- Why it's needed: two bolts squeeze the top of a thin landing leg inside its socket. Something inside the leg must stop the wall from caving in.
- Leg: aluminium tube, 22 mm outside and 19 mm inside, open at the top.
- Datum: the middle of the socket. The tube's top is 25 mm above it, and the socket reaches 25 mm below.
- Bolts: two M5, through the tube's centre line, 11 mm above and 11 mm below the datum, parallel to each other.
- It must stay put when the bolts are taken out for a leg change.
- Mass counts, since the product flies.
- Wet, muddy surroundings, 0 to 40 °C.
- 60,000 a year.

The plug only has to fill the tube where the bolts squeeze it. Solid nylon does that at a fraction of aluminium's mass and doesn't corrode. It is turned down from stock 20 mm rod, cut off and cross-drilled, so it needs no mould.

A diameter of 18.8 mm leaves 0.2 mm in the 19 mm bore. That is enough to slide in with adhesive, which then fills the gap and keeps the plug in place when the bolts are out.

It is 43 mm long. The top is flush with the tube, and the bottom ends 7 mm below the lower bolt's axis, so both bolts have nylon on every side. The two 5.2 mm holes match the M5 bolts and leave 6.8 mm of material on each side.

The part in build123d (millimetres):

```python
"""Leg plug."""

import math
from collections import namedtuple
from build123d import *

Bore = namedtuple("Bore", "at along d depth kind", defaults=["plain"])
X = Vector(1, 0, 0)
Z = Vector(0, 0, 1)
PITCH = {3: 0.5, 4: 0.7, 5: 0.8, 6: 1.0, 8: 1.25}
PLUG_PLAY = 0.2  # nylon plugs, bonded into the thin tubes, take the squeeze of their cross bolts
LEG_D = 22
GEAR_WALL = 1.5
LEG_SOCKET = 50
LEG_BOLTS = (-11, 11)


def tan(a):
    return math.tan(math.radians(a))


def outline(points, plane=Plane.XY):
    """A sketch through (u, v) or (u, v, corner radius)."""
    area = sum(a[0] * b[1] - a[1] * b[0] for a, b in zip(points, [*points[1:], points[0]]))
    face = Face(Wire.make_polygon([p[:2] for p in points][:: 1 if area > 0 else -1]))
    for u, v, r in (p for p in points if len(p) > 2 and p[2]):
        face = face.fillet_2d(r, [min(face.vertices(), key=lambda c: math.hypot(c.X - u, c.Y - v))])
    return plane * face


def turned(profile, plane=Plane.XY, mode=Mode.ADD):
    """Revolves (radius, height) about the plane's normal."""
    section = outline(profile, Plane(plane.origin, x_dir=plane.x_dir, z_dir=-plane.y_dir))
    return revolve(section, Axis(plane.origin, plane.z_dir), mode=mode)


def post(at, d, h, along=Z, draft=0.0, mode=Mode.ADD):
    """A round boss or pin that is d across at its start and narrows by its draft."""
    return turned([(0, 0), (d / 2, 0), (d / 2 - h * tan(draft), h), (0, h)], Plane(Vector(at), z_dir=Vector(along)), mode)


def drill(bores):
    cutters = []
    for b in bores:
        r, core = b.d / 2, (b.d - PITCH.get(b.d, 0)) / 2
        if b.kind == "blind":  # tapped to its depth, drilled three pitches further
            end = b.depth + 3 * PITCH[b.d]
            profile = [(0, 0), (r, 0), (r, b.depth), (core, b.depth), (core, end), (0, end + 0.6 * core)]
        else:
            profile = [(0, 0), (r, 0), (r, b.depth), (0, b.depth + 0.6 * r * (b.kind == "pilot"))]
        cutters.append(turned(profile, Plane(Vector(b.at), z_dir=Vector(b.along)), Mode.PRIVATE))
    if cutters:
        add(cutters, mode=Mode.SUBTRACT)


def tube_plug(d, z0, z1, bores):
    with BuildPart() as piece:
        post(Z * z0, d, z1 - z0)
        drill(bores)
    return piece.part


def leg_bores():
    return [Bore((LEG_D / 2, 0, z), -X, 5.2, LEG_D) for z in LEG_BOLTS]


LEG_PLUG = (LEG_D - 2 * GEAR_WALL - PLUG_PLAY, -18, LEG_SOCKET / 2, leg_bores())

result = tube_plug(*LEG_PLUG)
```
